This is the face of a vehicle's removable nose cover, 60 a year, welded between two cheeks 480 apart under a deck at 229 above the floor. Measured from its front face and the middle, two frame bars 5 wide and 44 to 62 up pass through at x ±75.5, each up to 2 mm out of place, and levelling screws 13 behind the face above them need a 4 mm key from above. The deck takes one M4 screw at x 88, 32 back; two cable clips hang under the deck from M5 clinch studs at x 30 and -40, 35 back; a ledge in front takes M5 screws at x ±100 and ±200, 64 up. An obstacle sensor 76 wide pokes through between 92 and 135 up. It also carries four 22 mm operators to IEC 60947-5-1, one with a 40 mm head, a 12 mm lamp, and a 20 mm grommet for leads behind the ledge.

Nearly everything here is a hole in a flat face, so it is 2 mm S235, laser-cut and folded once. The face is 480 wide and runs from 29 to 229 above the floor. The fold makes a flange 44 deep under the deck, which stiffens the top edge and takes the M4 clinch nut and, in 5 mm holes, the clips' two studs.

The bar slots are 10 x 23, which leaves 2.5 all round a bar that may be 2 out. Above them, 8 mm holes in the flange let the key down to the levelling screws. The sensor's window is 80 x 54, with 2 mm a side and about 5 above and below.

The operators sit in notched 22.3 holes, so they can't turn, on a grid of 58 x 50. Beside the 40 mm head that leaves 23 mm to the next 30 mm bezel, and 15 mm to the one above, room for a finger. The lamp hole is 12.2.

The part in CadQuery (millimetres):

```python
"""Front panel."""

import cadquery as cq

SHEET, SHEET_R = 2, 1.6  # panels, and their inner bend radius
SHELF_T = 5
CLEAR = {3: 3.4, 4: 4.5, 5: 5.5, 6: 6.6, 8: 9}  # clearance holes, ISO 273
CLINCH = {4: (5.4, 7.9, 2), 5: (6.4, 8.7, 2), 6: (8.7, 11, 4)}  # self-clinching nuts: hole, body, height
SIDES = (1, -1)  # left, right
DECK_W = 490
DECK_T = 6
DECK_Z = 235
OVERHANG = 3
FRAME_Z = DECK_Z - DECK_T
BODY_X = DECK_W / 2 - OVERHANG
FRAME_X = BODY_X - SHEET
BOX_Z = 29
NOSE_SCREW = (88, 32)
HOOD_FLANGE = 44
WINDOW_W, WINDOW_Z = 80, (86, 140)
BUTTON_X, BUTTON_Z = (-200, -142), (210, 160)
START_AT, STOP_AT, MUSHROOM_AT, RESET_AT = [(x, z) for z in BUTTON_Z for x in BUTTON_X]
LAMP_AT = (133, BUTTON_Z[0])
LAMP_HOLE = 12.2
GROMMET_HOLE = 20
NOSE_GROMMET = (160, 42)
HOOD_CLIP_X = (30, -40)
HOOD_CLIP_Y = 17
STUD_D = 5
STAY_PLAY = 2.5
JACK_Y = 13
JACK_KEY_HOLE = 8
STAY_X, STAY_Z = 75.5, (44, 62)  # the frame bars, SHELF_T wide
LEDGE_FIX_Z = 64
LEDGE_FIX_X = (-200, -100, 100, 200)
BARREL_HOLE = 22.3
BARREL_NOTCH = (3.2, 24.1)
CLIP_REACH = 18
JACKS = [(side * STAY_X, JACK_Y) for side in SIDES]


def button_hole():
    """22.3 with the key notch of IEC 60947-5-1."""
    notch = BARREL_NOTCH[1] - BARREL_HOLE / 2
    return (
        cq.Workplane("XZ")
        .circle(BARREL_HOLE / 2)
        .extrude(-SHEET)
        .moveTo(0, -notch / 2)
        .rect(BARREL_NOTCH[0], notch)
        .extrude(-SHEET)
    )


def stay_slots():
    return (
        cq.Workplane("XZ")
        .pushPoints([(side * STAY_X, sum(STAY_Z) / 2) for side in SIDES])
        .rect(SHELF_T + 2 * STAY_PLAY, STAY_Z[1] - STAY_Z[0] + 2 * STAY_PLAY)
        .extrude(-SHEET)
    )


panel = (
    cq.Workplane("YZ")
    .polyline([
        (0, BOX_Z),
        (0, FRAME_Z),
        (HOOD_FLANGE, FRAME_Z),
        (HOOD_FLANGE, FRAME_Z - SHEET),
        (SHEET, FRAME_Z - SHEET),
        (SHEET, BOX_Z),
    ])
    .close()
    .extrude(FRAME_X, both=True)
    .edges(cq.selectors.NearestToPointSelector((0, SHEET, FRAME_Z - SHEET)))
    .fillet(SHEET_R)
    .faces("<Y")
    .edges(">Z")
    .fillet(SHEET_R + SHEET)
)

window = (
    cq.Workplane("XZ")
    .center(0, sum(WINDOW_Z) / 2)
    .rect(WINDOW_W, WINDOW_Z[1] - WINDOW_Z[0])
    .extrude(-SHEET)
    .edges("|Y")
    .fillet(1)
)
panel = panel.cut(window)
for x, z in (START_AT, STOP_AT, MUSHROOM_AT, RESET_AT):
    panel = panel.cut(button_hole().translate((x, 0, z)))

panel = (
    panel.copyWorkplane(cq.Workplane("XZ"))
    .pushPoints([LAMP_AT])
    .hole(LAMP_HOLE, SHEET)
    .pushPoints([NOSE_GROMMET])  # this and the screw holes lie behind the ledge
    .hole(GROMMET_HOLE, SHEET)
    .pushPoints([(x, LEDGE_FIX_Z) for x in LEDGE_FIX_X])
    .hole(CLEAR[5], SHEET)
    .cut(stay_slots())  # the cover slides on over the frame bars from the front
)

panel = (
    panel.copyWorkplane(cq.Workplane("XY", origin=(0, 0, FRAME_Z)))
    .pushPoints([NOSE_SCREW])
    .hole(CLINCH[4][0], SHEET)
    .pushPoints([(x, HOOD_CLIP_Y + CLIP_REACH) for x in HOOD_CLIP_X])
    .hole(STUD_D, SHEET)
    .pushPoints(JACKS)  # a long key reaches the jack screws
    .hole(JACK_KEY_HOLE, SHEET)
)

result = panel
```
